At the top of a robot's conical plastic skirt, two of these hold the removable rear shell to rubber mounts, which makes 1,000 a year. The datum is the centre of a mount's flat top, 15 mm across with an M4 thread; 19 mm above it the shell's inner face stands 22 mm outboard, curved to a radius of 141 mm and leaning inward by 8.5°, and there an M4 screw comes in from outside, square to the 3 mm wall. The shell's weight rests elsewhere, so the part only locates it against knocks, but a technician takes the shell off from outside and cannot reach behind it.

A small angle piece does this job, so I cut it from 3.04 mm DC01 sheet, bend it once and zinc plate it.

The foot lies on the rubber mount with a 4.5 mm hole for its screw, and the bend comes about 25 mm outboard of that hole. The leg leans 8.5° with the shell, so the screw pulls the two together squarely.

The strip is only 16 mm wide because the leg is flat and the shell is curved. Over that width the curve departs from flat by 16² / (8 × 141) = 0.23 mm, and the leg is set in by that and 0.05 mm more, 0.28 mm in all, so that its edges do not dig in.

A self-clinching M4 nut goes into a 5.4 mm hole 19 mm up. It stays in the leg, so the technician needs only a key from outside.

The model, in CadQuery:

```python
"""Upper cleat."""

import math
import cadquery as cq

WALL = 3  # formed and large moulded shells
CLEAR = {3: 3.4, 4: 4.5, 5: 5.5, 6: 6.6, 8: 9}  # ISO 273 medium clearance holes
SHEET = 3.04
PLATE = 4.76
DECK_Z = 158
SKIRT_Z = 822
HEM_R = 263
SKIRT = ((DECK_Z, HEM_R), (250, 241), (450, 199), (650, 165), (SKIRT_Z, 139))
CLINCH = {3: 4.2, 4: 5.4, 5: 6.4}
DECK_TOP = DECK_Z + PLATE
CLEAT_W, CLEAT_HOLE = 16, 19
RING_Z = 748
SKIRT_MOUNT = (15, 15)  # the skirt stands on the deck; rubber mounts at its top let it grow 1.5 with heat
SKIRT_FEET = (DECK_TOP, RING_Z + PLATE + SKIRT_MOUNT[1])
BACK = (0, 1, 0)


def smooth(xs, ys):
    """A natural cubic spline through the points, running on straight beyond them."""
    h = [b - a for a, b in zip(xs, xs[1:])]
    rate = [(b - a) / step for a, b, step in zip(ys, ys[1:], h)]
    bend = [0.0] * len(xs)
    for _ in range(40):
        for k in range(1, len(h)):
            bend[k] = (6 * (rate[k] - rate[k - 1]) - h[k - 1] * bend[k - 1] - h[k] * bend[k + 1]) / (2 * (h[k - 1] + h[k]))

    def value(x):
        k = min(max(sum(a <= x for a in xs) - 1, 0), len(h) - 1)
        t = min(max(x - xs[k], 0), h[k])
        start, change = rate[k] - h[k] * (2 * bend[k] + bend[k + 1]) / 6, (bend[k + 1] - bend[k]) / h[k]
        return ys[k] + start * t + bend[k] * t**2 / 2 + change * t**3 / 6 + (start + bend[k] * t + change * t**2 / 2) * (x - xs[k] - t)

    return value


def radius(profile, z, inset=0):
    """The radius of a turned shell at height z, inset under its skin."""
    r = smooth(*zip(*profile))
    return r(z) - inset * math.hypot(1, r(z + 0.5) - r(z - 0.5))


def cleat_frame(foot, screw):
    """Where a cleat's leg lies on the skirt, seen from the foot's screw hole: y up the wall, z out of it."""
    z = foot + CLEAT_HOLE
    x = radius(SKIRT, z, WALL + CLEAT_W**2 / 8 / radius(SKIRT, z, WALL) + 0.05)
    return cq.Plane(
        origin=(x - screw, 0, CLEAT_HOLE),
        xDir=BACK,
        normal=(1, 0, radius(SKIRT, z - 0.5) - radius(SKIRT, z + 0.5)),
    )


foot = SKIRT_FEET[1]
screw = round(radius(SKIRT, foot)) - 28
leg = cleat_frame(foot, screw)

# the bent strip's section: outer face, then inner face
middle, top = leg.origin, leg.toWorldCoords((0, 8, 0))
corner = middle - (top - middle) * (CLEAT_HOLE / (top.z - middle.z))
inner_top = leg.toWorldCoords((0, 8, -SHEET))
inner_corner = inner_top + (corner - top) * ((inner_top.z - SHEET) / top.z)

part = (
    cq.Workplane("XZ")
    .polyline([
        (-8, 0),
        (corner.x, 0),
        (top.x, top.z),
        (inner_top.x, inner_top.z),
        (inner_corner.x, SHEET),
        (-8, SHEET),
    ])
    .close()
    .extrude(CLEAT_W / 2, both=True)
)

# the bend, with an inside radius of one sheet thickness
part = part.edges(cq.selectors.NearestToPointSelector((corner.x, 0, 0))).fillet(2 * SHEET)
part = part.edges(cq.selectors.NearestToPointSelector((inner_corner.x, 0, SHEET))).fillet(SHEET)

# screw hole in the foot, clinch hole in the leg
part = part.cut(cq.Workplane("XY").circle(CLEAR[4] / 2).extrude(5, both=True))
part = part.cut(cq.Workplane(leg).circle(CLINCH[4] / 2).extrude(5, both=True))

result = part
```
